A sliding carriage carries the pane on our glazing crane. This is its end plate on the handwheel side. It is welded square to the back of the carriage's front plate, which is 203 mm high. Measure back from that plate's rear face and up from its lower edge.

Everything it holds lies 32 mm back:
- a lead screw at 30 mm up, whose 20 mm journal enters from outside; a thrust bearing 35 mm across seats on the outer face;
- two 30 mm guide rods, fixed in the plate, at 76 and 168 mm up, each with a 37 mm washer outside.

The pane's moment pulls the upper rod straight back relative to the plate, and pushes the lower one forward, with up to 12 kN each. The same two rods run on through the opposite end plate, so the bores of both plates must line up. Wet sites. 20 a year.

Three bores in line and one straight edge to weld: that is a flat plate, laser-cut from 10 mm S355 with its bores undersize. They are reamed only after welding, the rods' in line through both end plates: the weld pulls a plate slightly out of square, and the rods have only about 0.05 mm of play.

The back edge follows a 26 mm radius round the screw and the upper rod. That leaves 11 mm of steel behind each rod and a full seat for the 37 mm washers and the 35 mm bearing. Toward the front plate the outline widens to a weld edge 194 mm long, which spreads the rods' pull.

A rod's 12 kN on 30 × 10 mm is 40 MPa of bearing pressure, fine for a rod that doesn't turn. If half of it passes the upper bore through the 11 mm rim, that is 55 MPa.

The rod bores are reamed to 30 mm and the screw's to 20, each with a 0.5 mm lead-in, so that long rods start without scoring. Through the 20 mm bore the screw's 16 mm thread passes freely.

CAD program (build123d, mm):

```python
"""Carriage near side, where the handwheel is.

x runs inward from the plate's outer face, -y is forward and z is up. The front plate's rear face lies at y = -90, its lower edge at z = -38.
"""

from math import asin, atan2, cos, hypot, sin
from build123d import *

GUIDE_Y = -58
GUIDES_Z = (38, 130)
SCREW_Z = -8
ROD_D = 30
CARRIAGE_T = 10
CARRIAGE_Y = -90
CARRIAGE_Z = (-38, 160)
LEAD_IN = 0.5
ADD, CUT = Mode.ADD, Mode.SUBTRACT
X = Vector(1, 0, 0)


def seats(points, along, d, depth):
    """Reamed holes for pins and bushes, with a lead-in at both mouths."""
    r = d / 2
    for p in points:
        turned((0, 0), (r + LEAD_IN, 0), (r, LEAD_IN), (r, depth - LEAD_IN), (r + LEAD_IN, depth), (0, depth), on=Plane(p, z_dir=along), mode=CUT)


def contour(*nodes):
    """The outline of a belt laid anticlockwise round corners (u, v) and circles (u, v, radius); a negative radius is hollow."""
    nodes = [(*n, 0)[:3] for n in nodes]
    runs = []
    for (u0, v0, r0), (u1, v1, r1) in zip(nodes, nodes[1:] + nodes[:1]):
        a = atan2(v1 - v0, u1 - u0) - asin((r1 - r0) / hypot(u1 - u0, v1 - v0))
        runs.append((Vector(u0 + r0 * sin(a), v0 - r0 * cos(a)), Vector(u1 + r1 * sin(a), v1 - r1 * cos(a))))
    edges = []
    for (a, b), (c, _) in zip(runs, runs[1:] + runs[:1]):
        edges.append(Edge.make_line(a, b))
        if (c - b).length > 1e-6:
            edges.append(Edge.make_tangent_arc(b, (b - a).normalized(), c))
    return Face(Wire(edges))


def plate(outline, t, on=Plane.XY, mode=ADD):
    extrude(on * outline, t, dir=on.z_dir, mode=mode)


def turned(*profile, on=Plane.XY, mode=ADD):
    """A profile of (radius, height) corners, turned about the plane's normal."""
    section = Face(Wire.make_polygon([on.from_local_coords((r, 0, z)) for r, z in profile]))
    revolve(section, Axis(on.origin, on.z_dir), mode=mode)


def across(points, x=0):
    """(y, z) places on a side plate."""
    return [(x, y, z) for y, z in points]


SIDE = Plane.YZ
journal = 20

with BuildPart() as side:
    plate(contour((CARRIAGE_Y, CARRIAGE_Z[0] + 4), (GUIDE_Y, SCREW_Z, 26), (GUIDE_Y, GUIDES_Z[1], 26), (CARRIAGE_Y, CARRIAGE_Z[1])), CARRIAGE_T, SIDE)
    seats(across([(GUIDE_Y, z) for z in GUIDES_Z]), X, ROD_D, CARRIAGE_T)
    seats([(0, GUIDE_Y, SCREW_Z)], X, journal, CARRIAGE_T)

result = side.part
```
